A shallow drawer is opened with two or three fingers on a small knob in the middle of its front. The front is 15 mm of solid wood, can be drilled through, and must stay flat on the inside so that papers don't catch. The knob takes a straight pull of 200 N when the drawer is jerked against its stop, and 100 N pressed down near its end. There are 4,000 to make a year, to match a pale beech front.

Fingers pull better on something that widens outward, so the knob grows from 11 mm at the front to 13 mm at its end, over a length of 23 mm. The end is rounded to 4 mm, which leaves 12.6 mm at the widest.

It is turned from beech rod, drilled and parted off, and the gentle taper suits a single tool. The grain follows the axis. Pressing down with 100 N, 19 mm out, bends the 11 mm section with about 14.5 MPa, which beech takes easily along the grain but not across it.

A 2.1 mm pilot hole, 16 mm deep, takes 15 mm of a 3 × 30 mm wood screw from inside the drawer, with its head sunk in the front. The same load pulls on the screw with about 100 × 19 / 5.5 = 345 N. In end grain that is the weak spot, and it has to be tested.

The part in CadQuery (millimetres):

```python
"""Knob. Its axis is z: the foot, which meets the drawer front, is at z = 0, and the end points down."""

import cadquery as cq

KNOB_D, KNOB_FOOT, KNOB_L, KNOB_R = 13, 11, 23, 4
FRONT_T = 15
PILOT_3 = 2.1
KNOB_SCREW_L = 30
KNOB_BORE = KNOB_SCREW_L - FRONT_T + 1
near_d = KNOB_FOOT
far_d = KNOB_D
length = KNOB_L
radius = KNOB_R
pilot = PILOT_3
depth = KNOB_BORE

profile = (
    cq.Sketch()
    .polygon([(0, 0), (0, -length), (far_d / 2, -length), (near_d / 2, 0), (0, 0)])
    .vertices(">X")
    .fillet(radius)
)

taper = (
    cq.Workplane("XZ")
    .placeSketch(profile)
    .revolve(360, (0, 0, 0), (0, 1, 0))
    .faces(">Z")
    .workplane(origin=(0, 0, 0))
    .hole(pilot, depth)
)

result = taper
```
